A floor jack's handle comes apart into two tubes for stowing, and this part makes the joint. It is fixed for good to the upper tube, 32 mm outside with a 1.5 mm wall, and plugs into the lower one, 32 mm outside with a 2.5 mm wall. An M6 bolt crosses the lower tube 43 mm from its mouth and must lock the joint. The user pushes sideways with up to 350 N, about 450 mm above the joint, some thirty times for each lift. The joint has to go together by hand after coating and shouldn't rattle loose. Each of the 4,000 jacks made in a year has one.

The joint sees 350 N x 0.45 m = 158 Nm, greatest at the lower tube's mouth. The lower tube's bore is 27 mm, so the neck is 26.5 mm, loose enough to slide in after coating. With a 21 mm bore its section modulus is 1,106 mm3 and the stress 143 MPa, comfortable for S355.

The neck is 52 mm long, nearly two diameters, to hold the tubes in line. The 6.6 mm bolt hole is 9 mm from its free end, where bending has almost gone, so the hole costs no strength that matters.

Above the neck, a 10 mm cone widens to the tubes' 32 mm. It reaches the size of the lower tube's bore only 0.8 mm further up, and the bolt has 0.3 mm of play in its hole, so before coating the cone stops 0.5 mm short of the mouth and the bolt takes the thrust. Even 350 N along the handle would put only about 10 MPa on the M6's two shear sections. If the tubes are pushed right home, they must be drawn back about 0.8 mm to let the bolt in. Then a 28.5 mm plug enters the upper tube by 12 mm and centres it for the weld at the shoulder.

It is turned from bar, drilled right through to save weight, and powder-coated once it is welded.

The part in CadQuery (millimetres):

```python
"""Handle spigot. z = 0 is the neck's free end, inside the lower tube; z points toward the upper tube."""

import cadquery as cq

HANDLE_D = 32
HANDLE_T = (2.5, 1.5)
PLUG_IN = 12  # length inside the upper tube
SPIGOT_LEN, SPIGOT_CONE, SPIGOT_BORE, CROSS_BOLT = 52, 10, 21, 43

LOWER_BORE, UPPER_BORE = [HANDLE_D - 2 * wall for wall in HANDLE_T]

neck, plug, shoulder = LOWER_BORE / 2 - 0.25, UPPER_BORE / 2 - 0.25, SPIGOT_LEN + SPIGOT_CONE

spigot = (
    cq.Workplane("XZ")
    .polyline([
        (SPIGOT_BORE / 2, 0),
        (neck - 0.8, 0),
        (neck, 0.8),
        (neck, SPIGOT_LEN),
        (HANDLE_D / 2, shoulder - 1),
        (HANDLE_D / 2, shoulder),
        (plug, shoulder),
        (plug, shoulder + PLUG_IN),
        (SPIGOT_BORE / 2, shoulder + PLUG_IN),
    ])
    .close()
    .revolve(360, (0, 0, 0), (0, 1, 0))
)

cross_hole = (
    cq.Workplane("XZ", origin=(0, 0, SPIGOT_LEN - CROSS_BOLT))
    .circle(6.6 / 2)
    .extrude(HANDLE_D, both=True)
)

result = spigot.cut(cross_hole)
```
